At the right end of a laser cutter's gantry beam, the belt's idler needs outer support and the head needs a stop. Datum: beam's end face (x), its centre line (y, front negative), its top (z), in mm.

- Beam section: 28.6 wide, 19.05 high. M3 threads in the end at y ±4, z -9.5.
- Idler: 10.4 wide, 18 diameter, against the beam's front face, on an M4 bolt at x -12, z -9.1 that screws into the beam.
- Head: the edge of a plate at z 13 to 15.3, reaching back to y -12, must stop at x 0. Drive force 47 N.
- A fixed wall stands at x 6.5, and the beam moves along it; screw heads must clear it too.
- The part travels with the gantry. 1,200 a year.

Held only in the beam, the idler's bolt would be a cantilever under belt tension. I bring a leg round the corner to the idler's outer face, with a 4.5 mm hole, so the bolt is held at both ends.

The wall leaves 6.5 mm, which calls for thin sheet: 2.28 mm of 5052 aluminium plus a 1.65 mm button head leaves about 2.6 mm free. Aluminium also keeps the moving mass down. The part is laser cut, folded once and tumbled.

The face against the beam's end continues upward as a tab to z 17, past the top of the head's plate. Its inner side is at x 0, so the beam's end sets the stopping place without adjustment. The tab starts at y -19, which gives it 7 mm of overlap with the head's plate. Its top corners are rounded to 2 mm.

The part in CadQuery (millimetres):

```python
"""End bracket. Carries the outer end of the idler's bolt, and stops the head.

Drawn in the gantry's coordinates: the beam's end face is at x 841, its centre line at y 0 and its top at z 132.
"""

import cadquery as cq

T_TRAY = 2.28
CARRIAGE_H = 13
BELT_R = 6.1
BELT_BITE = 0.15
BLOCK = 15.875
BEAM_W, BEAM_H, BEAM_TOP, BEAM_X = 28.575, 19.05, 132, (40, 841)
BEAM_Z, TRAY_Z = BEAM_TOP - BEAM_H, BEAM_TOP + CARRIAGE_H
BELT_DROP = BLOCK + BELT_R + BELT_BITE
IDLER_L = 10.4
X_IDLER = 829
X_BELT_Z = TRAY_Z - BELT_DROP

BEAM_END_HOLES = [(-4, BEAM_Z + BEAM_H / 2), (4, BEAM_Z + BEAM_H / 2)]

x, y = BEAM_X[1] + T_TRAY, -BEAM_W / 2 - IDLER_L - T_TRAY
mid_z = (BEAM_Z + BEAM_TOP) / 2 + 1

# The bent sheet
bracket = (
    cq.Workplane("XY", origin=(0, 0, BEAM_Z + 1))
    .polyline([
        (X_IDLER - 8, y),
        (x, y),
        (x, 26),
        (x - T_TRAY, 26),
        (x - T_TRAY, y + T_TRAY),
        (X_IDLER - 8, y + T_TRAY),
    ])
    .close()
    .extrude(BEAM_H)
)
bracket = bracket.edges(cq.selectors.NearestToPointSelector((x, y, mid_z))).fillet(2 * T_TRAY)
bracket = bracket.edges(
    cq.selectors.NearestToPointSelector((x - T_TRAY, y + T_TRAY, mid_z))
).fillet(T_TRAY)

# The stop for the head
stop = (
    cq.Workplane("YZ", origin=(BEAM_X[1], 0, 0))
    .moveTo(-19, BEAM_TOP)
    .lineTo(26, BEAM_TOP)
    .lineTo(26, TRAY_Z + 4)
    .lineTo(-19, TRAY_Z + 4)
    .close()
    .extrude(T_TRAY)
    .edges("|X and >Z")
    .fillet(2)
)

# Holes for the beam's end screws and the idler's bolt
beam_holes = (
    cq.Workplane("YZ", origin=(BEAM_X[1], 0, 0))
    .pushPoints(BEAM_END_HOLES)
    .circle(3.4 / 2)
    .extrude(T_TRAY)
)
idler_hole = (
    cq.Workplane("XZ", origin=(0, y, 0))
    .pushPoints([(X_IDLER, X_BELT_Z)])
    .circle(4.5 / 2)
    .extrude(-T_TRAY)
)

result = bracket.union(stop).cut(beam_holes).cut(idler_hole)
```
